- Two 10 mm cables make a loop behind a robot's gear cover before they enter the hollow forearm. This part holds the clip that guides them.
- Datum: the first of two M6 threads in the cover's flat face. The second is 20 mm along x; z points away from the face.
- The clip's centre stands at x = −2.5, z = 74, and the cables run along y.
- The clip is a 26 mm P-clip with a 20 mm band. Its flat side lies 15.5 mm from its centre, toward −x. Its M6 hole is 27.5 mm from the centre, toward the cover.
- The load is the cables' weight and the tug as the forearm turns 300° each way.
- 2,000 a year, in dust and oil mist.

The clip's flat side stands square to the cover, so an L with one bend joins the two. It is laser-cut from 4 mm S235 and folded once, with a 4 mm inside radius.

The upright's inner face is 18 mm from the first cover thread, which puts it exactly on the clip's flat. Its 6.6 mm hole is 46.5 mm above the cover. The upright goes on to 88 mm, past the cable centre at 74, so it backs the clip over nearly its whole height and the clip can't bend back over its end.

The foot is 52 mm long, with two 6.6 mm holes 20 mm apart. The nearer hole's edge is more than 10 mm from the end of the bend, so the screw head lies flat.

At 18 mm the strip is just narrower than the clip's band, so the cables meet the clip's lining before they meet steel. The upright's free corners are rounded by 4 mm.

CAD program (CadQuery, mm):

```python
"""Loop stay. The origin is where the foot's underside meets the upright's back; the first cover thread, the brief's datum, lies at x = 22."""

import cadquery as cq

CLEAR = {3: 3.4, 4: 4.5, 5: 5.5, 6: 6.6, 8: 9, 10: 11, 12: 13.5, 16: 17.5}
CLIP_WALL = 2.5
BRACKET = 4
GEAR_4_FACE = -215
COVER_4_TOP = 95
LOOP_CLIP, LOOP_CLIP_D, STAY_SCREWS = (-384, 64.5, 110), 26, (42, 62)
LOOP_R = LOOP_CLIP_D / 2 + CLIP_WALL
LOOP_REACH = LOOP_R + 12
STAY_HEEL = cq.Vector(GEAR_4_FACE - COVER_4_TOP, LOOP_CLIP[1] + LOOP_R + BRACKET, LOOP_CLIP[2])


def angle_section(length, height, t):
    """An L with its outer corner at the origin, one leg along +u and one along +v."""
    return (
        cq.Workplane("XZ")
        .moveTo(2 * t, 0)
        .lineTo(length, 0)
        .lineTo(length, t)
        .lineTo(2 * t, t)
        .tangentArcPoint((t, 2 * t), relative=False)
        .lineTo(t, height)
        .lineTo(0, height)
        .lineTo(0, 2 * t)
        .tangentArcPoint((2 * t, 0), relative=False)
        .close()
    )


foot = 52
width = 18
upright = 88
screws = [(STAY_HEEL.y - y, 0) for y in STAY_SCREWS]
clip = (0, STAY_HEEL.x - LOOP_CLIP[0] - LOOP_REACH)
screw = 6

piece = angle_section(foot, upright, BRACKET).extrude(width / 2, both=True)
piece = piece.edges("|X and >Z").fillet(4)

# foot screws
piece = piece.copyWorkplane(cq.Workplane("XY")).pushPoints(screws).circle(CLEAR[screw] / 2).cutBlind(BRACKET + 1)

# clip
piece = piece.copyWorkplane(cq.Workplane("YZ")).pushPoints([clip]).circle(CLEAR[6] / 2).cutBlind(BRACKET + 1)

result = piece
```
